- Fixed core of a tiny outrunner motor: it holds the bearings and stator and bolts to the craft. 120,000 a year.
- Datum: foot underside on the motor axis, z up.
- Three M1.4 screws come from below at 3.3 mm radius, at 60, 180 and 300 degrees from the lead direction. They reach z 1.6.
- Two bushings, 2.02 mm outside and 1.5 long, press in from the ends at z 0 and z 5.8. Their flanges are 2.8 mm across.
- The stator, bore 3.04 mm, is glued on with its underside at z 4.3.
- A terminal board 0.8 mm thick, bore 3.8 mm, lies at z 1.6 to 2.4.
- Torque 2.3 mN m. A 5 N sideways push may act on the propeller at z 10.45.
- The foot stays inside a 10.4 mm circle.
- Its lowest 0.3 mm drops into a slot in the craft's motor seat, which locates it: three lobes of 1.4 mm radius about the screws, with waists 2.45 mm from the axis.
- The winding's three live ends, bare and 0.35 mm thick, come down through the terminal board to z 1.3. They stand 3.6 mm from the axis toward the leads, one in the middle and one 1 mm to each side.
- Warm, dusty indoor air.

Both bushings must share one axis with the stator, so tube and bushing seats are turned from 6061-T6 bar. The foot is then milled and tapped.

The bore is 2.0 mm, which gives the bushings 0.02 mm of press. The tube is 3.0 mm outside, leaving a 0.5 mm wall. Below the stator it steps up to 3.6 mm. That shoulder sets the stator's height and centres the terminal board.

With 5 N on the propeller, the upper bushing pushes sideways with 5 x 9.7/4.3 = 11 N, 3.45 mm above the foot. That is 39 N mm, or about 9 MPa in the 3.6 mm section.

The foot is 1.6 mm thick, five turns of M1.4 x 0.3 thread. It is cut to three lobes of 1.3 mm radius, which leaves 0.6 mm round each screw and drops metal that carries nothing. The outline has 0.1 mm of play all round in the seat's slot, and its waist toward the leads stays nearly 1 mm clear of the winding's live ends. Chamfers of 0.1 mm lead the bushings and stator in.

The model, in CadQuery:

```python
"""Motor base. Three-lobed foot with the bearing tube."""

import math
import cadquery as cq

LOBES = (60, 180, 300)          # motor screws, from the lead direction
BOLT_R = 3.3                    # 08xx motor standard: 3 x M1.4 on a 6.6 circle
LEAD_IN = 0.1                   # chamfers on the motor's small parts
SCREW_D = 1.4
SEAT_Z = 2.2
BASE_T, BASE_LOBE_R, BASE_HUB_R = 1.6, 1.3, 2.35
TUBE_D, STEP_D, BUSH_SEAT = 3.0, 3.6, 2.0
STACK_Z = 6.5
TUBE_TOP = 8.0


def polar(r, degrees, z=0.0):
    return cq.Vector(r * math.cos(math.radians(degrees)), r * math.sin(math.radians(degrees)), z)


BOLTS = [polar(BOLT_R, a) for a in LOBES]


def trefoil(lobe, waist):
    """Three round lobes about the motor screws, joined by tangent arcs that pass the centre at waist."""
    along, across = BOLT_R / 2, BOLT_R * math.sqrt(3) / 2
    flank = ((waist - along) ** 2 + across ** 2 - lobe ** 2) / (2 * (lobe - waist + along))

    def touch(bolt, side):
        centre = polar(BOLT_R, bolt)
        return centre + (polar(waist + flank, side) - centre).normalized() * lobe

    start = touch(LOBES[0], LOBES[0] - 60)
    outline = cq.Workplane("XY").moveTo(start.x, start.y)
    for a in LOBES:
        outline = (
            outline
            .threePointArc(polar(BOLT_R + lobe, a), touch(a, a + 60))
            .threePointArc(polar(waist, a + 60), touch(a + 120, a + 60))
        )
    return outline.close()


base = (
    trefoil(BASE_LOBE_R, BASE_HUB_R).extrude(BASE_T)
    .union(cq.Workplane("XY").circle(STEP_D / 2).extrude(STACK_Z - SEAT_Z))
    .union(cq.Workplane("XY").circle(TUBE_D / 2).extrude(TUBE_TOP - SEAT_Z))
    .faces(">Z").edges().chamfer(LEAD_IN)
    .cut(cq.Workplane("XY").circle(BUSH_SEAT / 2).extrude(TUBE_TOP - SEAT_Z))
)
base = (
    base.edges("%CIRCLE")
    .filter(lambda e: abs(e.radius() - BUSH_SEAT / 2) < 0.01)
    .chamfer(LEAD_IN)
)

result = base.cut(cq.Workplane("XY").pushPoints(BOLTS).circle(SCREW_D / 2).extrude(BASE_T))
```
